On a 65 x 19 mm ceramic plate, datum at its centre, this conductor joins two thyristors at their midpoint and carries 101 A rms of each under gel; 200,000 a year. It must carry a 10 x 10 mm chip centred at (-21.5, 2), a terminal foot over x = -30 to -20, y = -6 to -3.5, and a clip's foot over x = 1 to 6, y = 4.6 to 7.2, staying 2 mm inside the plate's edge and 1 mm from other copper. That copper is a gate pad over x = -30.5 to -28, y = 1.5 to 7.5; an island over x = -16.5 to 5, y = -7.5 to -3, less its corner left of x = -15 and above y = -4.5; and one that begins at x = 6, or at x = 7.5 above y = 3.5.

Chip and far clip are joined by one lane along the plate, so the island takes all the copper area that its neighbours leave. Its outline is the 61 x 15 mm field less each neighbour grown by 1 mm.

That gives an arm from y = -2 to 7.5, 9.5 mm wide. At 0.3 mm thick its section is 2.85 mm². The 17 mm from x = -16 to the clip have 0.10 mΩ, so 101 A loses about 1.0 W there, which the ceramic carries away.

The steps follow the loads: copper reaches x = -16 beside the chip, 0.5 mm past its edge, and x = 6.5 under the clip's foot.

It is blanked from OFHC foil, whose purity suits furnace bonding to the ceramic. Corners are rounded 0.5 mm, since sharp ones concentrate both the electric field and the bond's stress.

The part in OpenSCAD (millimetres):

```openscad
// Common island.

$fn = 96;

BASE_L = 65;  // base of TO-240AA
BASE_W = 19;
FOIL_T = 0.3;
MARGIN = 2;
ISLAND_GAP = 1;
ISLAND_R = 0.5;
FIELD_X = BASE_L / 2 - MARGIN;
FIELD_Y = BASE_W / 2 - MARGIN;
CATHODE_ISLAND = [[-16.5, -FIELD_Y], [5, -FIELD_Y], [5, -3], [-15, -3], [-15, -4.5], [-16.5, -4.5]];
ANODE_ISLAND = [[6, -FIELD_Y], [FIELD_X, -FIELD_Y], [FIELD_X, FIELD_Y], [7.5, FIELD_Y], [7.5, 3.5], [6, 3.5]];
CHIPS = [[-21.5, 2, -90], [11.5, -2, 90]];  // place and turn
PAD_L = 6;
PAD_W = 2.5;
PAD_AT = [-2.5, -7.75];  // from its chip's centre

// The substrate's copper is blanked and held in a furnace jig for bonding, instead of etched after it
module foil() {
    linear_extrude(height = FOIL_T)
        offset(r = -ISLAND_R) offset(delta = ISLAND_R)
            offset(r = ISLAND_R) offset(delta = -ISLAND_R)
                children();
}

// The room that the islands leave for the gate pads.
module pad_gaps() {
    for (chip = CHIPS)
        translate([chip[0], chip[1]])
            rotate(chip[2])
                translate(PAD_AT)
                    square([PAD_L + 2 * ISLAND_GAP, PAD_W + 2 * ISLAND_GAP], center = true);
}

module others() {
    for (corners = [CATHODE_ISLAND, ANODE_ISLAND])
        offset(delta = ISLAND_GAP)
            polygon(corners);
}

foil()
    difference() {
        square([2 * FIELD_X, 2 * FIELD_Y], center = true);
        others();
        pad_gaps();
    }
```
